The front axle of a model tractor rocks on one pin; this piece is its lower half. Datum: middle of the axle at wheel-axis height; x rearward, y right, z up; mm.

- Pin 8 in diameter along x at z 7, from a frame lug behind x = -0.8; clip groove from x = -10.2. The lug is 22 wide; its top has radius 7.5. Its underside slopes from z -3 to -13 at x = 9, where a nose 16 wide and down to z -30 begins.
- Rock 10° each way, then stop on the nose.
- Upper beam: x ±8, seat at z 19, 20.2 wide; M3 screws at x ±4.
- Kingpins at y ±68: sleeves 5 × 6 with 8 mm flanges, from below, ending at z -26.6. Knuckle undersides: z -27.2.
- Motors: down to z -24.5 from y 17 to 40, to -25.5 from 40 to 60.
- Floor at z -59; keep 20 clear.
- 100 N down on the pin, 50 N up at each kingpin. 30 a year.

Beam and post are one solid PETG print, made lying on the front face, so the layers run through both and none crosses the corner between them.

The beam is 18 mm wide and 5 mm deep at the kingpins, as the sleeves allow. Out to y ±36 it is 7 mm deep, which leaves 1 mm under the motors; from there it slopes to 5 mm at ±38. If it carried the whole load alone, it would see 50 × 58 / 147 = 20 MPa beside the post and 50 × 30 / 75 = 20 MPa where the extra depth ends. PETG bears about 35. Fillets of 3 mm ease the post's foot.

The post is 20 mm wide and starts at x = -10, 2 mm ahead of the upper beam, which makes the pin's bearing 9 mm long. Behind the bearing it is cut away for the lug.

Two pads reach back beside the nose. Their inner faces slope by 10°, so they land flat at full rock. All three bearings are reamed.

CAD program (CadQuery, mm):

```python
"""Axle cradle."""

import math
import cadquery as cq

DOWN = (0, 0, -1)
SIDES = (-1, 1)  # left, right
INSERT_D = 4
INSERT_L = 4
LEAD_IN = 0.4
SLEEVE_HOLE = 5.1
FACE_GAP = 0.3
AXLE_PIN_D = 8
AXLE_HOLE = AXLE_PIN_D + 0.1
KINGPIN_Y = 68
BEAM_W = 16
BEAM_TOP = 25
BEAM_END = 5
BEAM_T = 7.5
BEAM_SCREW_X, POST_W, POST_SOCKET = 4, 20, 1.5
POST_AHEAD = 2  # the cradle stands out under the beam's front edge
PIVOT_RISE, ROCK = 7, 10
LUG_R = 7.5
LUG_CHIN = (-13, -3)
AXLE_BEARING = 9
CRADLE_TOP = -27.5  # lower beam
STOP_L, STOP_Y = 10, 22  # rock stops
HAUNCH_Y, HAUNCH = 38, 2  # the lower beam is deeper under the motors' cans
CRADLE_BOTTOM = CRADLE_TOP - BEAM_END
POST_TOP = BEAM_TOP - BEAM_T + POST_SOCKET
POST_FRONT = -BEAM_W / 2 - POST_AHEAD
POST_FACE = POST_FRONT + AXLE_BEARING  # where the post's bearing ends, ahead of the lug
NOSE_W = 16
NOSE_GAP = 1


def bore(body, plane, spots, d, depth):
    """Holes with a lead-in."""
    return body.copyWorkplane(cq.Workplane(plane)).pushPoints(spots).cskHole(d, d + 2 * LEAD_IN, 90, depth)


BEAM_SCREWS = [(s * BEAM_SCREW_X, 0) for s in SIDES]
CRADLE_KINGPINS = [(0, s * KINGPIN_Y) for s in SIDES]


def stop_y(z):
    """The face that lies flat on the nose at full rock."""
    return NOSE_W / 2 / math.cos(math.radians(ROCK)) + (PIVOT_RISE - z) * math.tan(math.radians(ROCK))


top, back, (chin, throat) = CRADLE_TOP + HAUNCH, BEAM_W / 2, (z - 2 * NOSE_GAP for z in LUG_CHIN)

cradle = (
    cq.Workplane("XY", origin=((POST_FRONT + back) / 2, 0, CRADLE_BOTTOM))
    .rect(back - POST_FRONT, 2 * KINGPIN_Y + BEAM_W)
    .extrude(BEAM_END)
    .edges("|Z")
    .chamfer(BEAM_W / 4)
)
haunch = [(-HAUNCH_Y, CRADLE_TOP), (HAUNCH_Y, CRADLE_TOP), (HAUNCH_Y - HAUNCH, top), (HAUNCH - HAUNCH_Y, top)]
cradle = cradle.union(
    cq.Workplane("YZ", origin=(POST_FRONT, 0, 0)).polyline(haunch).close().extrude(back - POST_FRONT)
)
post = [(POST_FRONT, top), (back, top), (back, POST_TOP), (-BEAM_W / 2, POST_TOP), (POST_FRONT, POST_TOP - POST_AHEAD)]
cradle = cradle.union(cq.Workplane("XZ").polyline(post).close().extrude(POST_W / 2, both=True))
cradle = cradle.edges("|X").edges(">Z").chamfer(LEAD_IN)
cradle = (
    cradle.edges("|X")
    .edges(cq.selectors.BoxSelector((POST_FRONT, -POST_W, top - 0.01), (back, POST_W, top + 0.01)))
    .fillet(3)
)

# Room for the frame's lug
roof = PIVOT_RISE + LUG_R + FACE_GAP
cradle = cradle.cut(
    cq.Workplane("XZ")
    .polyline([(back, chin), (back, roof), (POST_FACE, roof), (POST_FACE, throat)])
    .close()
    .extrude(POST_W, both=True)
)

for s in SIDES:
    pad = [(s * stop_y(CRADLE_BOTTOM), CRADLE_BOTTOM), (s * STOP_Y, CRADLE_BOTTOM), (s * STOP_Y, top), (s * stop_y(top), top)]
    cradle = cradle.union(cq.Workplane("YZ", origin=(back, 0, 0)).polyline(pad).close().extrude(STOP_L))

cradle = bore(cradle, cq.Plane((0, 0, CRADLE_BOTTOM), (1, 0, 0), DOWN), CRADLE_KINGPINS, SLEEVE_HOLE, BEAM_END)
cradle = bore(cradle, cq.Plane.named("YZ", (POST_FACE, 0, PIVOT_RISE)), [(0, 0)], AXLE_HOLE, AXLE_BEARING)
cradle = bore(cradle, cq.Plane.named("XY", (0, 0, POST_TOP)), BEAM_SCREWS, INSERT_D, INSERT_L + 0.8)

result = cradle
```
